Each boom of a drone hangs under the wing on two posts, 233 mm apart, and carries a lift rotor of 107 N at each end. Measured up from the underside of the boom's spar, a carbon tube 25 mm square with 1.5 mm walls that may be drilled through, a 12 mm bush in the wing bears down on the post's top at 48.9 mm, with a 6.6 mm hole for a bolt from above. With only one rotor at full thrust, a post is pushed up with 294 N or pulled down with 187 N; the boom must come off the wing without disturbing the post in its spar, and 240 posts a year are needed.

The thin carbon tube must not be crushed by a bolt, and the load changes direction. I let a shoulder take the push and a screw with a washer take the pull.

The post is turned from 6061. Its 10 mm shank goes through the spar and is bonded there. Above, it steps up to 14 mm, and the shoulder sits on the spar's top: 294 N on 74 mm² is 4 MPa. The shank stops 0.2 mm short of the spar's underside, so that a washer below bears on the tube and not on the post.

Both ends are tapped M6, 15 mm deep. The lower screw stays in when the wing bolt comes out of the upper thread, so the boom leaves with its posts. Round the lower thread the shank keeps 2 mm of wall; 187 N there is under 4 MPa. The 14 mm head is wider than the 12 mm bush and supports it fully.

CAD program (FreeCAD, mm):

```python
"""Boom post. Its shoulder takes the rotors' lift from the spar, and a washer under it the boom's weight."""

import FreeCAD as App
import Part
from FreeCAD import Vector

GLUE = 0.1
RAIL_TOP = 408
BOOM_Z = 358
BOOM_WALL = 1
BOOM_SPAR = 25
BOOM_SPAR_Z = BOOM_Z + BOOM_WALL + GLUE + BOOM_SPAR / 2
POST_D = 14
POST_SHANK = 10

POST_L = RAIL_TOP - BOOM_SPAR_Z + BOOM_SPAR / 2
BOOM_POST = [(0, 0.2), (POST_SHANK / 2 - 0.5, 0.2), (POST_SHANK / 2, 0.7), (POST_SHANK / 2, BOOM_SPAR), (POST_D / 2, BOOM_SPAR), (POST_D / 2, POST_L), (0, POST_L)]


def down(points, z, d, depth):
    return [((x, y, z), (0, 0, -1), d, depth) for x, y in points]


section = [Vector(r, 0, z) for r, z in BOOM_POST]
holes = [*down([(0, 0)], POST_L, 6, 15), ((0, 0, BOOM_POST[0][1]), (0, 0, 1), 6, 15)]

profile = Part.Face(Part.makePolygon(section + section[:1]))
piece = profile.revolve(Vector(0, 0, 0), Vector(0, 0, 1), 360)
for mouth, along, d, depth in holes:
    piece = piece.cut(Part.makeCylinder(d / 2, depth, Vector(*mouth), Vector(*along)))

result = piece
Part.show(result)
```
